Please design the distance piece between two ball bearings in a tricycle's handlebar pivot. The bearings' inner rings sit on a fixed 16.98 mm stem; the rings are 17 mm in the bore and 22.8 mm outside. Their outer rings are seated in a housing that turns with the handlebar and holds the bearings with 46 mm between their facing sides.

An M15 × 1 nut below clamps both inner rings against a shoulder above, through your piece. Allow 8 kN of clamp. The balls must not be loaded endways by it. The housing's bore narrows to 22 mm and turns around your piece, which stands still. Some damp gets in. 10,000 a year.

With a solid stop between the inner rings the nut can be tightened home, and the clamp passes through the rings instead of the balls. That makes length the one size that matters: 46 mm, to match the gap set by the housing, with square ends.

The rest is a thin tube. The 17.6 mm bore slides over the stem with 0.6 mm of play. The 20 mm outside stays on the inner rings' faces and leaves 1 mm all round inside the turning 22 mm bore.

The wall is 1.2 mm. At the ends, where a 0.3 mm outer chamfer narrows the face to 52 mm², 8 kN gives 153 MPa, which S235 carries. It is turned, so that both ends are faced true to the axis, and zinc plated against damp.

CAD program (CadQuery, mm):

```python
"""Stem spacer."""

import cadquery as cq

B6003 = dict(bore=17, w=10)  # ISO 15 ball bearing
LIGHT_WALL = 1.2
SLEEVE_LONG = 40
PIVOT_CUP_HIGH = 13


def distance_tube(b, long):
    """Between two inner rings, so that the nuts clamp them and don't load the balls."""
    bore = b["bore"] + 0.6
    return (
        cq.Workplane("XY")
        .circle(bore / 2 + LIGHT_WALL)
        .extrude(long)
        .faces("<Z or >Z")
        .edges()
        .chamfer(0.3)
        .faces(">Z")
        .workplane()
        .hole(bore)
    )


result = distance_tube(B6003, SLEEVE_LONG + 2 * (PIVOT_CUP_HIGH - B6003["w"]))
```
